This rod pulls in the hydropneumatic cylinder that balances a robot's shoulder. All distances run from the pin's centre in the rod's eye.

- The eye has an M27 x 2 thread 35 mm deep and its face is at 84 mm.
- The piston has an M27 x 2 thread 30 mm long, with a recess 5 mm deep and 28.8 mm wide on the rod's side for an O-ring of 24 mm bore.
- Between them the rod slides through a gland with band, seal and wiper for 36 mm. With the rod home, the wiper's outer edge is at 99 mm. Drawn out, the gland's inner end is at 427 mm.

The pull reaches 50 kN at 275 bar, and rises and falls with every move. The gland goes on over the piston's end. Slurry splashes the outside. Sixty a year.

A pull that comes and goes would work the threads loose, so both are tightened to about 65 kN, above the 50 kN load. The weakest section is the 24 mm neck beside each thread: 65,000 / 452 = 144 MPa from tightening. The pull adds a share of its own; even all 50 kN would make it only 115,000 / 452 = 254 MPa, which heat-treated 42CrMo4 carries easily. One neck also seats the O-ring.

The rod is turned and ground, then hard chromed and polished to 35.96 mm, as seals and grit both run on it. Its 36 mm part extends from 84 to 437 mm, so the piston's shoulder stops 10 mm short of the gland when the rod is drawn out.

Tightening needs a grip that spares the chrome. Two flats, 32 mm across, lie between 84 and 97 mm, just outside the wiper when the rod is home. At the piston's end a 20° taper, 1 mm high, leads the gland's seals on to the rod without cutting them.

The part in CadQuery (millimetres):

```python
"""Piston rod. The pin's centre in the eye is the origin, and the rod runs from it along -z."""

import math
import cadquery as cq

LEAD_IN = 0.5  # chamfer on every seat, spigot and shaft end
SLIP = 0.04  # a sliding or running fit, taken off the shaft

EYE_NECK = 84
ROD_FLATS = (32, -97, -81)

thread_r = 27 / 2
neck_r = 24 / 2
rod_r = (36 - SLIP) / 2

# A taper leads a seal over the edge at the piston end, at 20 degrees.
taper_rise = 1
taper_length = round(taper_rise / math.tan(math.radians(20)), 1)

# (radius, z)
profile = [
    (0, -472),
    (thread_r - LEAD_IN, -472),
    (thread_r, -472 + LEAD_IN),
    (thread_r, -442 - LEAD_IN),
    (thread_r - LEAD_IN, -442),
    (neck_r, -442),
    (neck_r, -437),
    (rod_r - taper_rise, -437),
    (rod_r, -437 + taper_length),
    (rod_r, -EYE_NECK - LEAD_IN),
    (rod_r - LEAD_IN, -EYE_NECK),
    (neck_r, -EYE_NECK),
    (neck_r, -79),
    (thread_r - LEAD_IN, -79),
    (thread_r, -79 + LEAD_IN),
    (thread_r, -53 - LEAD_IN),
    (thread_r - LEAD_IN, -53),
    (0, -53),
]
rod = cq.Workplane("XZ").polyline(profile).close().revolve(360, (0, 0), (0, 1))

# Spanner flats
across, floor, top = ROD_FLATS
flats = (
    cq.Workplane("XY", origin=(0, 0, floor))
    .rarray(1, 1.5 * across, 1, 2)
    .rect(2 * across, across / 2)
    .extrude(top - floor)
)

result = rod.cut(flats)
```
